A cart's 27 kg drive unit hangs from two overhead bars, 6 x 30 x 338 mm, lying crosswise on top of this cover, which also houses the controls. The bars' undersides are 385 mm above the floor, their middles 68 and 314 mm behind its front edge; each takes M6 screws 85 and 139 mm to either side of centre. Below, the cover laps a chassis 340 mm wide with its top at 280 mm, and meets M5 nuts at height 266, 46, 166 and 286 mm back, whose heads stand out 0.5 mm. End plates 341.6 mm wide close it, 332 mm apart over their outsides.

The wheels push sideways with up to 268 N at the floor. On both sides a hub of up to 25 mm turns 101 mm back at height 245; the left one has a 33 mm collar, which starts 171.5 mm from the middle. The right wall holds 22 mm devices at (42,308), (42,352) and (301,335), back and height. Boards must come out from above, between the bars. 300 a year, indoors.

The cover is also the hanger, so its walls must carry load from the bars to the chassis without a joint between. I bend top and both sides from one 1.2 mm DC01 blank, open below. The bars and end plates are welded on; the ends stop the section from leaning under the wheels' side force.

The sides stand 344 mm apart outside, 0.8 mm clear of the chassis on each side. That leaves room for the nuts' heads, coats and the scatter of welding. They reach down to 257 mm, 23 mm over the chassis, with three 5.5 mm holes a side.

Between the bars I cut a hatch of 178 x 316 mm, with four holes beside it for the nuts of a lid. Under the bars' threads, 9 mm holes let the screws' ends through. An arc at each lower edge, up to 264 mm, clears the turning hubs. The right wall has three 22.3 mm holes.

CAD program (build123d, mm):

```python
"""Control box. x = 0 lies 24 mm before its front edge and z = 0 on the floor; +Y is its right side."""

from functools import cache
from build123d import *

PIPE_D = 28
MID_Z = 405
CARRIER_Y = 112  # to each side, the cart's pipes to which the two bars are clamped
PIPE_R = PIPE_D / 2
SADDLE_HOLE_AT = 27
SKIN_T = 1.2
HEAD_HALF = 172
BUTTON_D = 22
CHASSIS_X = (-169, 356)
HOLD_X = (92, 338)
HOLD_T = 6
BOX_X, BOX_TOP, BOX_FOOT = (24, CHASSIS_X[1]), MID_Z - PIPE_R - HOLD_T, 257
BOX_SCREWS = [(x, 266) for x in (70, 190, 310)]  # far enough from the welded ends for the skirt to spring over its nuts
HATCH_X, HATCH_HALF, LID_OVER, LID_SCREW_Y = (122, 300), 158, 7, 142
BREAKER_AT, CHARGE_AT, SOUNDER_AT = (66, 308), (66, 352), (325, 335)  # in the right wall, toward +Y
CAM_X = 125
CAM_Z = 245
CLEAR = {3: 3.4, 4: 4.5, 5: 5.5, 6: 6.6, 8: 9}
CLINCH = {4: (5.4, 7.9, 2), 5: (6.4, 8.7, 2), 6: (8.7, 11, 4)}  # hole, body, height
SIDES = (-1, 1)
Z = Vector(0, 0, 1)


def outline(corners, plane=Plane.XY):
    """A face through corners (u, v), or (u, v, radius) where they are rounded."""
    with BuildSketch(plane) as sketch:
        Polygon(*[c[:2] for c in corners], align=None)
        for u, v, *radius in corners:
            if radius and radius[0]:
                fillet(sketch.vertices().sort_by_distance((u, v, 0))[0], radius[0])
    return sketch.sketch


def bent(path, t, plane, radii=None):
    """The section of a sheet bent along the centre line path; the inside radii are t unless given."""
    points = [Vector(p) for p in path]
    ways = [(b - a).normalized() for a, b in zip(points, points[1:])]
    left, right = [], []
    for k, p in enumerate(points):
        before, after = ways[max(k - 1, 0)], ways[min(k, len(ways) - 1)]
        across = Z.cross(before + after) / (1 + before.dot(after)) * (t / 2)
        turn = before.cross(after).Z
        r = radii[k - 1] if radii and abs(turn) > 1e-9 else t
        inner, outer = (r, r + t) if abs(turn) > 1e-9 else (0, 0)
        left.append(((p + across).X, (p + across).Y, inner if turn > 0 else outer))
        right.append(((p - across).X, (p - across).Y, outer if turn > 0 else inner))
    return outline(left + right[::-1], plane)


def holes(plane, *groups):
    """A sketch of round holes: groups of (diameter, centres)."""
    with BuildSketch(plane) as sketch:
        for d, centres in groups:
            with Locations(*centres):
                Circle(d / 2)
    return sketch.sketch


@cache
def make_control_box():
    """Top and sides of an open-bottomed box over the controls; the unit hangs from the cart by two bars across its top, with a hatch between them."""
    half, (front, rear) = SKIN_T / 2, BOX_X
    side, top = HEAD_HALF - half, BOX_TOP - half
    with BuildPart() as box:
        extrude(bent([(-side, BOX_FOOT), (-side, top), (side, top), (side, BOX_FOOT)], SKIN_T, Plane.YZ.offset(front)), rear - front)
        extrude(holes(Plane.XZ, (CLEAR[5], BOX_SCREWS), (38, [(CAM_X, CAM_Z)])), HEAD_HALF, both=True, mode=Mode.SUBTRACT)
        extrude(holes(Plane.XZ, (BUTTON_D + 0.3, [BREAKER_AT, CHARGE_AT, SOUNDER_AT])), -HEAD_HALF, mode=Mode.SUBTRACT)
        extrude(holes(Plane.XY.offset(BOX_TOP), (CLEAR[8], HOLD_SCREWS), (CLINCH[4][0], LID_SCREWS)), -SKIN_T, mode=Mode.SUBTRACT)
        with BuildSketch(Plane.XY.offset(BOX_TOP)), Locations((sum(HATCH_X) / 2, 0)):
            RectangleRounded(HATCH_X[1] - HATCH_X[0], 2 * HATCH_HALF, 4)
        extrude(amount=-SKIN_T, mode=Mode.SUBTRACT)
    return box.part


HOLDS_AT = [(x, s * CARRIER_Y) for x in HOLD_X for s in SIDES]
HOLD_SCREWS = [(x, y + k * SADDLE_HOLE_AT) for x, y in HOLDS_AT for k in SIDES]
LID_SCREWS = [(x + k * LID_OVER, s * LID_SCREW_Y) for x, k in zip(HATCH_X, SIDES) for s in SIDES]

result = make_control_box()
```
